Rain must not enter where the mower's removable hood meets the fixed ledge in front of it. This part lies under that joint and carries the foam seal.

Datum: the middle of the hood's front edge, in the hood's outer face; x across, y to the rear. The edge runs straight to x = ±150, then slants forward to x = ±227, y = -43. The hood is 1.5 mm sheet. The foam lies from 1.9 mm ahead of the edge to 6 mm behind it; it is 3 mm thick and must be squeezed to 2 mm. A 2 mm spacer under the 1.5 mm ledge covers the strip from 10 to 2 mm ahead of the edge, and your part hangs from it. A stiffener inside the hood starts 10 mm behind the straight edge; beside the slants its front edge runs from x = ±150, y = 10 to x = ±196, y = -13. Both ends must clear the bodywork's inner faces. Quantity: 400 a year.

Ledge and spacer together are 3.5 mm thick, so a flat strip under them lies 2 mm below the 1.5 mm hood. That is the squeezed height of the foam, and no bend is needed.

I laser cut it from 1.5 mm DC01, which welds to the steel spacer. It is one piece across the straight edge and both slants, so the foam has no step under it at the corners.

The strip is 17 mm wide. Its front edge is flush with the spacer, 10 mm ahead of the joint, which gives an 8 mm lap. That is too narrow for spot welds, which need about 16 mm in 1.5 mm sheet, so short TIG tacks every 50 mm along the two flush edges hold the strip. Sealant then fills the seam, or rain in the joint would creep through the lap between the tacks. Its rear edge is 7 mm behind the joint. That supports the foam over its whole width with 1 mm to spare and stays 3 mm short of the hood's stiffener along the straight edge, and 1.8 mm at the corners where the slants begin. The ends stop 1.2 mm inside the bodywork's inner faces at the strip's top face, and 1.0 mm at its underside, because the bodywork in front leans.

The part in CadQuery (millimetres):

```python
"""Ledge lip.

x across, y to the rear, z up from the strip's underside. The origin is on the middle line,
22.1 mm ahead of the hood's front edge and 5 mm below the hood's outer face.
"""

import cadquery as cq

AFT = (0, 1, 0)
LEFT = (1, 0, 0)
SKIN = 1.5
PANEL = 2
FLOOR_Z = 368
HOOD_Z = FLOOR_Z + 4.5
RIDGE = (263, -201, 582)
HOOD_FOOT_X = 344
HOOD_NOSE = (227, -788, 524)
HOOD_NOTCH = (150, -742)
BULK_FOOT, BULK_TOP, BULK_CORNER = (142, -775, FLOOR_Z), (160, -803, 517), (292, -738, FLOOR_Z)
WHIP = (137, -764)


def frame(origin, z):
    """A work plane; its x lies across the machine unless z does."""
    z = cq.Vector(z).normalized()
    x = cq.Vector(AFT if abs(z.x) > 0.99 else LEFT)
    return cq.Plane(cq.Vector(origin), (x - z * x.dot(z)).normalized(), z)


def facet(a, b, c):
    a, b, c = map(cq.Vector, (a, b, c))
    return frame(a, (b - a).cross(c - a))


def offset(plane, by):
    """The plane moved along its normal."""
    return frame(plane.origin + plane.zDir * by, plane.zDir)


def meet(a, b, c):
    """The corner that three planes share."""
    n, d = [p.zDir for p in (a, b, c)], [p.zDir.dot(p.origin) for p in (a, b, c)]
    total = n[1].cross(n[2]) * d[0] + n[2].cross(n[0]) * d[1] + n[0].cross(n[1]) * d[2]
    return total * (1 / n[0].dot(n[1].cross(n[2])))


def across(p, side=-1):
    """The same point on that side of the machine."""
    return (p[0] * side, *p[1:])


TOP_FRONT = facet(HOOD_NOSE, RIDGE, across(RIDGE))
CREASE_FOOT = (HOOD_FOOT_X, RIDGE[1], HOOD_Z)
SIDE_FRONT = facet(HOOD_NOSE, CREASE_FOOT, RIDGE)
BULK_SIDE = facet(BULK_FOOT, BULK_CORNER, BULK_TOP)


def on_top(x, y):
    return frame(meet(TOP_FRONT, frame((x, 0, 0), LEFT), frame((0, y, 0), AFT)), TOP_FRONT.zDir)


front = -10
rear = 7
depth = SKIN + PANEL
t = SKIN

here, notch, up = on_top(0, WHIP[1]), on_top(*HOOD_NOTCH).origin, TOP_FRONT.zDir
slant = up.cross(meet(TOP_FRONT, SIDE_FRONT, offset(BULK_SIDE, -SKIN - 1.5)) - notch)
straight_edge, slant_edge = frame(notch, up.cross(cq.Vector(LEFT))), frame(notch, slant)
walls = [
    offset(straight_edge, front),
    offset(slant_edge, front),
    offset(BULK_SIDE, -SKIN - 1.2),
    offset(SIDE_FRONT, -SKIN - 1.2),
    offset(slant_edge, rear),
    offset(straight_edge, rear),
]
underside = offset(TOP_FRONT, -depth)
rim = [here.toLocalCoords(meet(a, b, underside)) for a, b in zip(walls, walls[1:])]

result = (
    cq.Workplane("XY")
    .polyline([(p.x, p.y) for p in rim] + [(-p.x, p.y) for p in reversed(rim)])
    .close()
    .extrude(t)
)
```
